Someone standing at a benchtop centrifuge must be able to see through its shut lid whether the rotor still turns, by watching a 29.5 mm knob whose top spins 7 mm below the datum: a flat, level seat on the lid's lower half, 39 mm across, round a 34 mm hole. The upper half, lowered on last, has a 14.2 mm hole on the same vertical axis, and at the hole's edge its slightly domed wall lies 14.85 to 17.35 mm above the seat; the part must fill this hole without standing proud of the shut lid, stay in place while the lid swings through 92 degrees, and bear 40 N from a hand that shuts the lid there. It is wiped with 70% ethanol and works in air of up to 55 °C; 3,000 are needed a year.

The part closes a 14.2 mm hole above a seat and must stay clear. I mould it in polycarbonate: polished mould faces give a clear window, and the shape narrows steadily upward, so a plain two-part mould releases it.

From a 39 mm flange on the seat, a cone rises to a 14 mm neck, which centres the part with 0.1 mm of play all round and ends 0.05 mm below the hole's edge. Inside, the cone opens at 37 degrees from the axis, so the knob also shows from one side.

A shoulder 17 mm across cannot pass the hole, so the lid's halves hold the part without screws or glue. About 0.3 mm of play above the shoulder avoids a lasting clamping stress, under which alcohol can craze polycarbonate.

A 40 N push spread over the 1.6 mm thick window gives about 3 × 3.4 × 40 / (8π × 1.6²) = 6 MPa, far below yield near 60 MPa.

CAD program (FreeCAD, mm):

```python
"""Sight glass. z points up along the hole's axis; the seat, the brief's datum, lies at z = 136.5."""

import FreeCAD as App
import Part
from FreeCAD import Vector

WALL = 2.5
LID_TOP = 150
BAND_H = 4
CHANNEL_Z = 103
LINER_DOME = [(65, CHANNEL_Z), (52, 114), (49, 122), (41, 128), (18, 134)]
SIGHT_D = 14


def turned(points):
    """A solid about z from its half section."""
    corners = [Vector(x, 0, z) for x, z in points]
    half = Part.Face(Part.makePolygon(corners + corners[:1]))
    return half.revolve(Vector(0, 0, 0), Vector(0, 0, 1), 360)


r, z = LINER_DOME[-1][0], LINER_DOME[-1][1] + WALL
top, neck = LID_TOP + BAND_H - 0.2, SIGHT_D / 2
under = top - WALL - 0.2
outside = [(0, top), (neck - 0.1, top), (neck, under), (neck + 1.5, under - 0.1), (r - 0.5, z + 1.6), (r + 1.4, z + 1.6), (r + 1.5, z)]

result = turned(outside + [(r - 1.5, z), (neck - 1.2, under - 0.6), (neck - 1.4, top - 1.6), (0, top - 1.6)])
Part.show(result)
```
